- Base of a turbomolecular pump. It carries the motor, lower bearing, exhaust and cooling. 600 a year.
- Heights are from its underside, angles from +x.
- Housing at 147 mm: 229 mm bore, O-ring of 3 mm cord, 18 M6 screws from below on a 252 mm circle. Stator rows stack from 154.
- Last rotor disc: blades at 74–108 mm radius, underside at 148.75.
- Exhaust stub: M40 × 1.5 at −5°, sloping 20° down from 121.
- Motor core: 80 mm, from 78 to 108; leads leave at −81°, height 63.
- Bearing mount: 39.6 mm, below 50; about 310 N downward.
- Oil block at 40°, 110 mm from the axis: feed at 28, returns at 19 and 46.
- Purge gas: G 1/8 at −50°, to enter between the motor's resin (120.5) and its cover (126).
- Water tube: 7.94 mm, centred at 9.6, looped at 46 mm radius.
- Bearing cover, from below: 41.4 mm spigot from 8 to 35.7, four M4 screws on a 56 mm circle. It holds the mount up and takes the oil feed and lower return.
- Motor cover: on the deck at 130, four M4 on a 96 mm circle. Cooling plate: under the base, six M6 on a 188 mm circle. Oil block: four M5 at 26 and 64, 32 mm to either side.
- Feedthrough for the motor's leads: 16 mm, its flange 62 mm from the axis, two M4 28 mm apart. A sheet cover with four M3 closes its pocket.
- Rubber band over the oil pump's cable: 14 mm wide, from 76.
- Lifting: two M8 eye bolts, DIN 580, at 18° and 198°, height 134. Earth screw: M4 at −50°, height 25.
- Fore-vacuum inside.

Bearing, motor and housing must share one axis, so one piece of 6061-T6 carries all three, turned and then milled on five axes. Separate pieces would add seals and centring errors. Aluminium also leads the motor's heat to the water tube, which lies in an 8.1 mm groove.

The outside is 234 mm across and widens through a cone to 267 mm, because the housing's screws stand on a 252 mm circle. Their 12 mm pockets open in the cone and leave 21 mm of metal to clamp.

A ring channel 22 mm deep gathers gas under the last blades and opens into a 34 mm exhaust bore.

The oil ways run straight in from the block's flat. The feed is 3 mm wide and 110 − 20.75 = 89 mm long, about 30 diameters, so it is gun-drilled. The lower return passes 2.9 mm above the tube's groove.

Purge gas climbs a 5 mm hole. Its 15 mm mouth, 8 mm deep, cuts into the motor's bore just under the cover's lip.

The part in build123d (millimetres):

```python
"""Lower body."""

from collections import namedtuple
from math import dist
from build123d import *

BODY_Z = 82
HOUSING_Z = 229
BODY_H = HOUSING_Z - BODY_Z
BODY_R, HOUSING_R, BORE_R = 117, 133.5, 114.5
EDGE_BREAK = 0.3  # on edges that a hand meets
COVER_A = -81
PURGE_A = -50
FORELINE_A = -5
OIL_A = 40
Thread = namedtuple("Thread", "d pitch seal cord", defaults=(0, 1.5))  # seal, cord: its O-ring
M3 = Thread(3, 0.5)
M4 = Thread(4, 0.7)
M5 = Thread(5, 0.8)
M6 = Thread(6, 1)
M8 = Thread(8, 1.25)
M40F = Thread(40, 1.5, 40, 2)
G8 = Thread(9.73, 0.907)
TIP_R = 108
TIP_GAP = 1
RIM_R = 112
SPIGOT_H = 7
STEP_H = 1.8
BOLT_R = 126
BOLT_Z = 126
CONE_Z, CHANNEL_Z, CHANNEL_R, DECK_Z = (99, 121.5), 108, 66, 130
BAND_Z = 76
BAND_H = 14
BAND_T = 1.5
POCKET_R, POCKET_W, POCKET_H = 62, 48, 88
FEEDTHROUGH_D, FEEDTHROUGH_LEAD_IN = 16, (0.6, 2)  # wide, long: 17 degrees for the O-ring, ISO 3601-2
COVER_SCREW_A = 16
COVER_SCREW_Z = (17.5, 60.5)
FORELINE_R, FORELINE_Z, FORELINE_DROP, STUB_L, STUB_BORE = 143, 114.5, 20, 20, 34
BEARING_Z = 36
MOUNT_R = 20
CEILING_Z = 50
SEAT_Z = 8
SEAT_R = 20.75
CORE_R = 40
CORE_Z = 78
ROOM_Z = 54
TUBE_D = 7.94
TUBE_Z = 9.6
LOOP_R = 46
BEND_R = 20
LEG_X = 16
KNEE_Y = 30
TUBE_END = 104
PORT_Y = 98
OIL_R = 110
PAD_Z = (2, 72)
FEED_Z = 28
RETURN_Y = -13
RETURN_Z = 19
SPILL_Z = 46
UP = (Align.CENTER, Align.CENTER, Align.MIN)
FLIP = Rot(180, 0, 0)


def radial(angle, r, z, side=0):
    """A place whose z points away from the pump's axis and whose y points up."""
    return Rot(0, 0, angle) * Plane((r, side, z), x_dir=(0, 1, 0), z_dir=(1, 0, 0)).location


def around(r, z, angles):
    return [Rot(0, 0, a) * Pos(r, 0, z) for a in angles]


BOLT_ANGLES = [a for a in range(-171, 180, 18) if abs(a - FORELINE_A) > 18]
HOUSING_BOLTS = [p * FLIP for p in around(BOLT_R, 0, BOLT_ANGLES)]
PLATE_BOLTS = [p * FLIP for p in around(94, 0, range(0, 360, 60))]
BEARING_BOLTS = [p * FLIP for p in around(28, 0, range(45, 360, 90))]
DECK_BOLTS = around(48, 0, range(0, 360, 90))
COVER_BOLTS = [radial(side * COVER_SCREW_A, BODY_R, z) for side in (-1, 1) for z in COVER_SCREW_Z]
OIL_BOLTS = [radial(0, 0, z, y) for y in (-32, 32) for z in (26, 64)]
PURGE = radial(PURGE_A, 116, 67.5)
EARTH = radial(PURGE_A, 116, 25)
FORELINE = radial(FORELINE_A, FORELINE_R, FORELINE_Z) * Rot(FORELINE_DROP, 0, 0) * Pos(0, 0, -STUB_L)
FEEDTHROUGH, FEEDTHROUGH_BOLTS = radial(COVER_A, POCKET_R, 63), [Pos(0, -14), Pos(0, 14)]
OIL_PAD = Rot(0, 0, OIL_A) * Pos(OIL_R, 0, 0)
OIL_WAYS = [radial(0, 0, FEED_Z), radial(0, 0, RETURN_Z, RETURN_Y), radial(0, 0, SPILL_Z, RETURN_Y)]
LIFTING_EYES = [radial(a, HOUSING_R - 0.5, 134) for a in (18, 198)]  # for two DIN 580 M8 eye bolts, taken out after mounting
PURGE_RISER = around(46, DECK_Z, [PURGE_A])
Drilling = namedtuple("Drilling", "places d depth thread tapped flat lead_in", defaults=(None, 0, False, None))


def on(base, places):
    return [base * place for place in places]


def tapped(places, thread, depth, beyond=3):
    return Drilling(places, round(thread.d - thread.pitch, 1), depth + beyond, thread, depth)


def seat(places, d, depth, above=0):
    """A flat-bottomed counterbore or spot face, begun `above` its place."""
    return Drilling([p * Pos(0, 0, above) for p in places], d, depth + above, flat=True)


def seal_bore(places, d, depth, lead_in=(0.45, 0.45)):
    """A bore that an O-ring slides into."""
    return Drilling(places, d, depth, flat=True, lead_in=lead_in)


def port(places, thread, depth, beyond=3):
    """A tapped port with a recess for the O-ring under its plug's head."""
    return [seat(places, thread.seal + 2 * thread.cord, 0.76 * thread.cord), tapped(places, thread, depth, beyond)]


BODY_HOLES = [
    seat(on(Pos(0, 0, BOLT_Z), HOUSING_BOLTS), 12, 0, 24), Drilling(on(Pos(0, 0, BOLT_Z), HOUSING_BOLTS), 6.6, 23),
    seat([FORELINE], 50, 0, 12), *port([FORELINE], M40F, 12.3, 2.3), seat([FORELINE], STUB_BORE, 32),
    seat([PURGE, EARTH], 19, 0, 2), tapped([PURGE], G8, 10), tapped([EARTH], M4, 8), seat(LIFTING_EYES, 21, 0, 2), tapped(LIFTING_EYES, M8, 15),
    Drilling([PURGE], 6, 71), seat(PURGE_RISER, 15, 8), Drilling(PURGE_RISER, 5, 62),  # purge gas enters over the potting
    seal_bore([FEEDTHROUGH], FEEDTHROUGH_D, 27, FEEDTHROUGH_LEAD_IN), tapped(on(FEEDTHROUGH, FEEDTHROUGH_BOLTS), M4, 10),
    tapped(on(Rot(0, 0, COVER_A), COVER_BOLTS), M3, 8), tapped(on(OIL_PAD, OIL_BOLTS), M5, 12),
    tapped(PLATE_BOLTS, M6, 13),
    tapped(on(Pos(0, 0, SEAT_Z), BEARING_BOLTS), M4, 8), tapped(on(Pos(0, 0, DECK_Z), DECK_BOLTS), M4, 10)]
BODY_PASSAGES = [Drilling(on(OIL_PAD, OIL_WAYS[:1]), 3, 92), Drilling(on(OIL_PAD, OIL_WAYS[1:]), 5, 99)]


def drill(table):
    """Cuts a table of holes into the part that is being built."""
    for hole in table:
        r = hole.d / 2
        mouth = [(hole.thread.d / 2, 0), (hole.thread.d / 2, -hole.tapped), (r, -hole.tapped)] if hole.thread else [(r, 0)]
        mouth = [(r + hole.lead_in[0], 0), (r, -hole.lead_in[1])] if hole.lead_in else mouth
        point = 0 if hole.flat or r > 13 else 0.6 * r
        cutter = Solid.revolve(half_section((0, 0), *mouth, (r, -hole.depth), (0, -hole.depth - point)), 360, Axis.Z)
        add([place * cutter for place in hole.places], mode=Mode.SUBTRACT)


def break_corners(section, corners):
    chamfer([v for v in section.vertices() if any(dist((v.X, v.Y), corner) < 0.01 for corner in corners)], EDGE_BREAK)


def half_section(*corners, broken=()):
    """The half section of a round piece, from (radius, z) corners."""
    with BuildSketch(Plane.XZ, mode=Mode.PRIVATE) as section:
        Polygon(*corners, align=None)
        if broken:
            break_corners(section, broken)
    return section.sketch.face()


def groove(r, root, start, width):
    return [(r, start), (root, start), (root, start + width), (r, start + width)]


def make_ring(outer, bore, height):
    with BuildPart() as ring:
        Cylinder(outer / 2, height, align=UP)
        Hole(bore / 2)
    return ring.part


def cooling_path():
    with BuildLine(mode=Mode.PRIVATE) as path:
        FilletPolyline((LEG_X, TUBE_END), (LEG_X, KNEE_Y + LOOP_R - LEG_X), (LOOP_R, KNEE_Y), (LOOP_R, 0), radius=BEND_R)
        mirror(about=Plane.YZ)
        CenterArc((0, 0), LOOP_R, 180, 180)
    return path.wire()


def cooling_groove():
    with BuildSketch(mode=Mode.PRIVATE) as bed:
        SlotArc(cooling_path(), TUBE_D + 0.16)
    return bed.sketch.face()


def body_section():
    spigot, top = BORE_R - 0.06, BODY_H + SPIGOT_H
    return half_section(
        (36, 0), (BODY_R - 0.5, 0), (BODY_R, 0.5), (BODY_R, BAND_Z), (BODY_R - BAND_T, BAND_Z),
        *groove(BODY_R - BAND_T, BODY_R - 8, BAND_Z + 2, BAND_H - 4), (BODY_R - BAND_T, BAND_Z + BAND_H), (BODY_R, BAND_Z + BAND_H),
        (BODY_R, CONE_Z[0]), (HOUSING_R, CONE_Z[1]), (HOUSING_R, BODY_H - 0.4), (HOUSING_R - 0.4, BODY_H),
        (spigot, BODY_H), (spigot, top - STEP_H), (RIM_R - 0.06, top - STEP_H), (RIM_R - 0.06, top), (TIP_R + TIP_GAP, top),
        (TIP_R + TIP_GAP, DECK_Z), (CORE_R + 0.05, DECK_Z), (CORE_R + 0.05, CORE_Z), (CORE_R - 2, CORE_Z), (CORE_R - 2, ROOM_Z),
        (9, ROOM_Z), (9, CEILING_Z), (MOUNT_R, CEILING_Z), (MOUNT_R, BEARING_Z + 1.5), (SEAT_R, BEARING_Z - 0.5),
        (SEAT_R, SEAT_Z + 1.5), (SEAT_R + 0.6, SEAT_Z), (36, SEAT_Z), broken=[(BODY_R, BAND_Z), (BODY_R, BAND_Z + BAND_H)])


def body_pockets():
    """Outlines and depths of the pockets in the underside: feedthrough, oil pump's flat, water ports and tube."""
    with BuildSketch(mode=Mode.PRIVATE) as wires:
        with Locations(Rot(0, 0, COVER_A) * Pos(POCKET_R + 35, 0)):
            RectangleRounded(70, POCKET_W, 9)
    with BuildSketch(mode=Mode.PRIVATE) as ports:
        with Locations((-LEG_X, PORT_Y + 12), (LEG_X, PORT_Y + 12)):
            RectangleRounded(22.5, 32, 3.5)
    with BuildSketch(mode=Mode.PRIVATE) as flat:
        with Locations(OIL_PAD * Pos(15, 0)):
            RectangleRounded(30, 110, 10)
    return [(wires.face(), POCKET_H), (flat.face(), PAD_Z[1] + 1), *[(face, 2 * TUBE_Z) for face in ports.faces()],
            (cooling_groove(), TUBE_Z + TUBE_D / 2)]


with BuildPart() as body:
    revolve(body_section())
    add(Pos(0, 0, CHANNEL_Z) * make_ring(2 * TIP_R, 2 * CHANNEL_R, DECK_Z - CHANNEL_Z), mode=Mode.SUBTRACT)
    for outline, depth in body_pockets():
        extrude(outline, depth, dir=(0, 0, 1), mode=Mode.SUBTRACT)
    drill(BODY_HOLES + BODY_PASSAGES)
    cone = body.faces().filter_by(GeomType.CONE).sort_by(SortBy.AREA)[-1]
    fillet([edge for rim in cone.inner_wires() for edge in rim.edges()], EDGE_BREAK)  # the bolt pockets' edges, where hands lift it

result = body.part
```
